Needed: the link between a drive crank and the swivelling yoke of a cassette handler, 150 a year. Heights count from the underside of the yoke's bearing.

- Each end turns on a 624 ball bearing (4 x 13 x 5 mm), held from above by a screw head 8 mm across. The axes are parallel and 116.5 mm apart.
- The crank's bearing sits 4.5 mm higher than the yoke's.
- An error in length turns the yoke: 0.1 mm gives 0.05°, out of ±1° for the whole handler.
- The link's weight must rest on the bearings.
- Between the ends it passes over the crank and spindle, whose tops are at 3.5 mm, and over a fixed floor at 3 mm.
- At the sides, 11 mm is free from the centre line and round each axis.
- Load: 320 N, push or pull.
- Vacuum to 0.01 mbar, 15 to 60 °C; no zinc, paint or ordinary grease.

Two bearings at different heights, with a crank to clear between them, call for a stepped link. I mill it from 6061-T6 flat bar and bore both eyes in one set-up, which keeps them parallel and holds the 116.5 mm.

The strap is 14 x 3.5 mm and starts at 4.5 mm, so it clears the crank by 1 mm. One eye reaches down from it to the yoke's bearing, and the other stands up round the crank's. Both eyes are 19 mm across, which leaves 3 mm of wall round the bearing.

The seats are 12.99 mm, for a press fit from below. A lip with an 11.4 mm opening lies on each outer ring and carries the link, and the screw head fits inside it.

The strap lies off the line of force, by 3.4 mm at the yoke's eye. That bends it with 320 × 3.4 / (14 × 3.5² / 6) = 38 MPa. It would buckle at π² × 69 000 × 50 / 116.5² = 2.5 kN, far above the load.

CAD program (build123d, mm):

```python
"""Link."""

from build123d import *

Z = Vector(0, 0, 1)
FROM_FOOT = (Align.CENTER, Align.CENTER, Align.MIN)
BEARINGS = {624: (4, 13, 5), 686: (6, 13, 5), 608: (8, 22, 7), 6901: (12, 24, 6)}
SEATS = {number: across - 0.01 for number, (_, across, _) in BEARINGS.items()}  # N7: the outer rings are pressed in
WIDTHS = {number: width for number, (_, _, width) in BEARINGS.items()}
SPINDLE_Y = -114
LINK_Y, THROW = -20, 22.5  # the throw swivels the yoke 21 degrees between dead centres
LINK_LENGTH = LINK_Y - SPINDLE_Y + THROW
CRANK_Z = 11.5
CRANK_T = 7
LINK_W = 14
LINK_EYE_R = 9.5
LINK_LIP = 1.5
LINK_LIP_D = 11.4
YOKE_LOW = 14


def outline(corners, mode=Mode.ADD):
    """Adds a polygon to the sketch, rounded at the corners that have a radius."""
    with BuildSketch() as shape:
        area = sum(a[0] * b[1] - a[1] * b[0] for a, b in zip(corners, corners[1:] + corners[:1]))
        Polygon(*[c[:2] for c in corners[::1 if area > 0 else -1]], align=None)
        for u, v, radius in (c for c in corners if len(c) == 3):
            fillet(shape.vertices().sort_by_distance((u, v))[0], radius)
    add(shape.sketch, mode=mode)


def box(u0, v0, u1, v1):
    return [(u0, v0), (u1, v0), (u1, v1), (u0, v1)]


def holes(mouths, way, d, depth, sink=0):
    """Holes that run from their mouths along way, countersunk to the diameter sink."""
    with Locations(*[Plane(mouth, z_dir=way) for mouth in mouths]):
        Cylinder(d / 2, depth, align=FROM_FOOT, mode=Mode.SUBTRACT)
        if sink:
            Cone(sink / 2, d / 2, (sink - d) / 2, align=FROM_FOOT, mode=Mode.SUBTRACT)


seat, width = SEATS[624], WIDTHS[624]
rise = CRANK_Z + CRANK_T - YOKE_LOW  # the crank's end stands higher
with BuildPart() as link:
    with BuildSketch() as plan:
        outline(box(-LINK_W / 2, -LINK_LENGTH, LINK_W / 2, 0))
        with Locations((0, 0), (0, -LINK_LENGTH)):
            Circle(LINK_EYE_R)
        fillet([v for v in plan.vertices() if abs(abs(v.X) - LINK_W / 2) < 0.01], 5.5)
    extrude(amount=rise + LINK_LIP + width)
    for z, y in ((0, 0), (rise + 3.5, -LINK_LENGTH)):  # thinned to a strap, but for one eye on each face
        with BuildSketch(Plane.XY.offset(z)), Locations((0, y)):
            Rectangle(3 * LINK_EYE_R, 3 * LINK_LENGTH)
            Circle(LINK_EYE_R, mode=Mode.SUBTRACT)
        extrude(amount=rise, mode=Mode.SUBTRACT)
    holes([(0, 0, width), (0, -LINK_LENGTH, rise + width)], -Z, seat, width)  # its lips lie on the bearings
    holes([(0, 0), (0, -LINK_LENGTH)], Z, LINK_LIP_D, 3 * width)

result = link.part
```
